- The lower half of a watertight pod for battery, board and two motors in a pool robot. Depth 3 m, so 0.03 MPa outside. 50,000 a year.
- Datum: pod axis; z = 0 at its underside. Sizes in mm.
- Cover: closes at z = 70 with eight 2.9 screws at radius 68, from 22.5° on; O-ring 119 x 3.
- Hung from the lid by four 3.5 screws at radius 71.5, from 45° on, top face z = 70; 50 N in all.
- Bowl's collar: bore radius 59.6 at z = 0, 60.5 at z = 54.
- Filter hub: top z = 58.4, with a lip of radius 62.4 up to z = 61.4; sand shouldn't pass between hub and pod.
- In the floor: M12 switch at the centre (flat 11.3, boot 21 across, 7.5 high); M8 charging socket at (-37, 0), flat 7.4; M3 electrodes at (-33, ±21); a screw for a plug's tether at (-14.4, -14.7).
- Ballast: two 4 mm plates, screws at radius 49, 60° and 240°.

A leak ends the product's life, so no screw hole breaks the wall inside the seal, apart from the floor fittings, which have seals of their own. PC-ABS is stiff and tough. With a 3.5 mm wall the floor sees about 1.24 x 0.03 x (56/3.5)² = 9.5 MPa.

The flange carries a groove 4 mm wide and 2.3 mm deep, which squeezes the cord by 23%. The cover's screws stand outside it in blind bosses, and four ears carry the pod. A skirt under the flange laps the filter's lip.

Switch and socket sit in wells 8 mm deep, which keep the boot out of the way of stones and give the plug a bore to seal in. A flat in each hole stops them turning while their nuts are tightened. A raised ring seats the switch's bezel and so sets how far the boot is squeezed. The tether's and ballast's bosses are blind too. A rib in the wall lets the cover on one way only. Everything draws along the axis.

The model, in CadQuery:

```python
"""Pod cup. Heights are measured from the pool's floor: the pod's underside, z = 0 in the brief, is at z = 12 here."""

import math
import cadquery as cq

WALL = 3.5
THIN_WALL = 3.0
DRAFT, CORE_DRAFT = 1.0, 0.6
LEAD_IN = 0.4
PLAY = 0.2
SMALL_PILOT, SMALL_HOLE, SMALL_BOSS = 2.3, 3.2, 6.4  # for 2.9 tapping screws
LARGE_HOLE = 3.8
LARGE_BOSS = 7.0
BOWL_Z = 12.0  # the underside of bowl and pod
FLOOR_Z = BOWL_Z + WALL
FILTER_Z = 66.0
FILTER_T = 4.4
FILTER_GIVE = 0.4  # over the filter's hub, so that the filter never holds the lid off the bowl; the suction draws it up against the skirt
POD_R0, POD_R1, POD_Z = 59.0, 60.0, 82.0
FLANGE_R, FLANGE_T, POD_SKIRT_T = 65.5, 4.4, 2.0
SEAL_BORE, SEAL_CORD, SEAL_GROOVE_W, SEAL_GROOVE_H = 119.0, 3.0, 4.0, 2.3
POD_SCREWS, POD_SCREW_R = 8, 68.0
HANGERS, HANGER_R = 4, 71.5
SWITCH_WELL_D, JACK_WELL_D, POD_WELL_Z, JACK_X = 23.4, 13.0, 20.0, -37.0
SWITCH_D = 12.0
SWITCH_FLAT = 11.3
BEZEL_SEAT_D, BEZEL_Z = 14.4, POD_WELL_Z - 1.2  # the bezel seats on this ring when the boot's lip is squeezed by a fifth
JACK_D = 8.0
JACK_FLAT = 7.4
JACK_GROOVE_D = 10.6
JACK_GROOVE_H = 0.8
TETHER_L = 27.0
TETHER_ANGLE = -33.0
ELECTRODES, ELECTRODE_Z = [(-33, -21), (-33, 21)], 26.0
BALLAST_T = 4.0
BALLAST_PLATES = 2
BALLAST_SCREW_R = 49.0
BALLAST_SCREW_ANGLE = 60.0
BALLAST_Z = FLOOR_Z + BALLAST_PLATES * BALLAST_T


def slope(angle):
    return math.tan(math.radians(angle))


def polar(r, angle):
    return r * math.cos(math.radians(angle)), r * math.sin(math.radians(angle))


def turned(*points):
    """The solid that a half section of (radius, height) points sweeps about z."""
    return cq.Workplane("XZ").polyline(points).close().revolve(360, (0, 0, 0), (0, 1, 0))


def rod(d, z0, z1):
    return turned((0, z0), (d / 2, z0), (d / 2, z1), (0, z1))


def post(d, root, tip, draft=DRAFT):
    """A drafted round post, d across at its tip."""
    return turned((0, root), (d / 2 + abs(tip - root) * slope(draft), root), (d / 2, tip), (0, tip))


def bore(d, mouth, floor, draft=CORE_DRAFT):
    """A cored hole, d across behind the lead-in at its mouth."""
    neck = mouth + math.copysign(LEAD_IN, floor - mouth)
    return turned((0, mouth), (d / 2 + LEAD_IN, mouth), (d / 2, neck), (d / 2 - abs(floor - neck) * slope(draft), floor), (0, floor))


def block(x0, x1, y0, y1, root, tip, draft=DRAFT):
    """A drafted block, with these sizes at its tip."""
    grow = 2 * abs(tip - root) * slope(draft)
    plane = cq.Plane(origin=((x0 + x1) / 2, (y0 + y1) / 2, root), xDir=(1, 0, 0), normal=(0, 0, tip - root))
    return cq.Workplane(plane).rect(x1 - x0 + grow, y1 - y0 + grow).extrude(abs(tip - root), taper=draft)


def at(places, body):
    """A copy of the body at each place."""
    return cq.Workplane("XY").pushPoints(places).eachpoint(lambda loc: body.val().moved(loc), True)


POD_SCREW_PLACES = [polar(POD_SCREW_R, (k + 0.5) * 360 / POD_SCREWS) for k in range(POD_SCREWS)]
HANGER_PLACES = [polar(HANGER_R, (k + 0.5) * 360 / HANGERS) for k in range(HANGERS)]
BALLAST_SCREWS = [polar(BALLAST_SCREW_R, BALLAST_SCREW_ANGLE + end) for end in (0, 180)]
TETHER_X, TETHER_Y = polar(TETHER_L, TETHER_ANGLE)
TETHER_END = (JACK_X + TETHER_X, TETHER_Y)


def ears(d):
    """A round ear at each hanger, running in to the flange."""
    return (
        cq.Workplane("XY", origin=(0, 0, POD_Z))
        .polarArray(HANGER_R * 0.97, 180 / HANGERS, 360, HANGERS)
        .slot2D(2 * HANGER_R * 0.03 + d, d)
        .extrude(-WALL, taper=DRAFT)
        .cut(rod(2 * (FLANGE_R - 1), POD_Z - WALL - 1, POD_Z + 1))
    )


def shaft(x, d, flat, z0, z1):
    edge = flat - d / 2
    half = math.sqrt((d / 2) ** 2 - edge**2)
    return (
        cq.Workplane("XY", origin=(x, 0, z0))
        .moveTo(edge, half)
        .threePointArc((-d / 2, 0), (edge, -half))
        .close()
        .extrude(z1 - z0)
    )


under, foot = POD_Z - FLANGE_T, FILTER_Z + FILTER_T + FILTER_GIVE
groove = (SEAL_BORE + SEAL_CORD - SEAL_GROOVE_W) / 2 - PLAY
# The skirt laps the lip on the filter's hub
skirt = [(FLANGE_R - POD_SKIRT_T - 2 * PLAY, under), (FLANGE_R - POD_SKIRT_T - PLAY, foot), (FLANGE_R - PLAY, foot)]
part = turned(
    (0, BOWL_Z), (POD_R0 - 1.5, BOWL_Z), (POD_R0, BOWL_Z + 1.5), (POD_R1, under), *skirt, (FLANGE_R, POD_Z),
    (groove + SEAL_GROOVE_W, POD_Z), (groove + SEAL_GROOVE_W, POD_Z - SEAL_GROOVE_H), (groove, POD_Z - SEAL_GROOVE_H), (groove, POD_Z),
    (POD_R1 - WALL + LEAD_IN, POD_Z), (POD_R1 - WALL, POD_Z - LEAD_IN), (POD_R0 - WALL, FLOOR_Z + 1), (POD_R0 - WALL - 1, FLOOR_Z), (0, FLOOR_Z),
)
# Screw bosses outside the seal, and the ears by which the pod hangs under the lid
part = part.union(at(POD_SCREW_PLACES, post(SMALL_BOSS, POD_Z, foot)))
part = part.cut(at(POD_SCREW_PLACES, bore(SMALL_PILOT, POD_Z, foot + 1.1)))
part = part.union(ears(LARGE_BOSS + 3))
part = part.cut(at(HANGER_PLACES, rod(LARGE_HOLE, POD_Z - WALL, POD_Z)))
part = part.union(block(POD_R0 - WALL - PLAY, POD_R1 - 2.5, -0.6, 0.6, FLOOR_Z, POD_Z - LEAD_IN, CORE_DRAFT))  # clocks the cover
# Wells for the switch and the charging socket; a flat in each hole holds them while their nuts are tightened
for x, well in ((0, SWITCH_WELL_D), (JACK_X, JACK_WELL_D)):
    part = part.union(post(well + 2 * THIN_WALL, FLOOR_Z, POD_WELL_Z + WALL).translate((x, 0, 0)))
    part = part.cut(post(well, BOWL_Z, POD_WELL_Z, CORE_DRAFT).translate((x, 0, 0)))
part = part.union(post(BEZEL_SEAT_D, POD_WELL_Z, BEZEL_Z))
for x, d, flat in ((0, SWITCH_D, SWITCH_FLAT), (JACK_X, JACK_D, JACK_FLAT)):
    part = part.cut(shaft(x, d + PLAY, flat + PLAY, BOWL_Z, POD_WELL_Z + WALL))
# a blind boss for the plug's tether
part = part.union(at([TETHER_END], post(SMALL_BOSS, FLOOR_Z, BOWL_Z + 10)))
part = part.cut(at([TETHER_END], bore(SMALL_PILOT, BOWL_Z, BOWL_Z + 8)))
part = part.cut(rod(JACK_GROOVE_D, POD_WELL_Z, POD_WELL_Z + JACK_GROOVE_H).translate((JACK_X, 0, 0)))  # for the socket's O-ring
part = part.union(at(ELECTRODES, post(LARGE_BOSS, FLOOR_Z, ELECTRODE_Z)))
part = part.cut(at(ELECTRODES, post(SMALL_HOLE, ELECTRODE_Z, BOWL_Z, CORE_DRAFT)))
part = part.union(at(BALLAST_SCREWS, post(SMALL_BOSS, FLOOR_Z, BALLAST_Z - PLAY)))
part = part.cut(at(BALLAST_SCREWS, bore(SMALL_PILOT, BALLAST_Z - PLAY, BOWL_Z + 1.7)))

result = part
```
